- Seal seven air ports between a valve plate and a steel block that holds seven air-driven pins.
- Datum: centre of the block's top face. Pin axes at x = -15, -10, -5, 0, 5, 10 and 15, alternately at y = 4.5 and -4.5, starting with 4.5.
- Each pin runs in an 8 mm bore. Its 6 mm heel passes through this part and lands on the plate.
- Seat in the plate: 45 x 23 mm, 1.25 mm deep, corners 3.5 mm. Outside the seat, plate and block meet metal to metal.
- Air at 6 bar, each port switched on its own.
- Allow for 200 °C. The block is changed in the field.
- 60 a year, plus spares.

Each port must be sealed from its neighbours as well as from outside, so one sheet with seven holes does the work of seven rings and can't be fitted with one missing. The seat also takes it half a turn round, though, and then its holes miss all seven pins. So lay it on the block, over the heels, and see that each heel has its own hole, which it has only the right way round. Half a turn round and 6 mm along, the sheet also drops over them, but then one heel stands outside it at a cut corner and one hole is empty. The heels leave it 1.25 mm of play and the seat only 0.5 mm, so shift it until each 8 mm bore shows whole in its hole. That centres it to a quarter of a millimetre, and the metal faces don't pinch its rim.

Silicone bears the 200 °C. The sheet is 1.5 mm thick in a seat 1.25 mm deep, so it is squeezed by 17%, and the metal faces set that, not the fitter's torque. It is 44 x 22 mm with two corners cut off, which leaves at least half a millimetre all round, and the rubber can also bulge into its holes.

The holes are 8.5 mm. Holes of 7 mm clear the 6 mm heel by half a millimetre a side, but only until the sheet is squeezed. Its 1036 mm³ of rubber then finds 1033 mm³ of seat round the seven heels, and at 200 °C silicone swells by about 14% more, so the moving pin rubs on the edge and wears it.

Larger holes alone free only the middle heels. The row of three pins leaves a bare corner at each end, and beyond x = 10 mm the hot rubber, 299 mm³, still fills the 300 mm³ of seat. So both bare corners are cut off, 8 mm along and 15 mm across. That leaves 200 mm³ of hot rubber at each end. The whole sheet has 670 mm³, or 764 mm³ when hot, and the heels stay free.

At least 1.5 mm of rubber remains between holes, as wide as a ring of 1.5 mm cord, and at least 2 mm at the rim.

It is cut from sheet by laser, which needs no die for so few.

The part in CadQuery (millimetres):

```python
"""Cartridge gasket."""

import cadquery as cq

GASKET = (44, 22, 1.5)
GASKET_HOLE = 8.5  # the squeezed rubber stays clear of the 6 mm heels, even when hot
BARE_CORNER = [(22, 4), (14, -11), (22, -11)]  # cut off at each end of the row of three, where no hole takes up the rubber
PINS = [(5 * k, 4.5 if k % 2 else -4.5) for k in range(-3, 4)]  # the seven pin axes, over 30 mm along x

gasket = cq.Workplane("XY").box(*GASKET, centered=(True, True, False)).edges("|Z").fillet(3)

for side in (-1, 1):
    corner = [(side * x, y) for x, y in BARE_CORNER]
    gasket = gasket.cut(cq.Workplane("XY").polyline(corner).close().extrude(GASKET[2]))

gasket = gasket.faces(">Z").workplane(origin=(0, 0, 0)).pushPoints(PINS).hole(GASKET_HOLE)

result = gasket
```
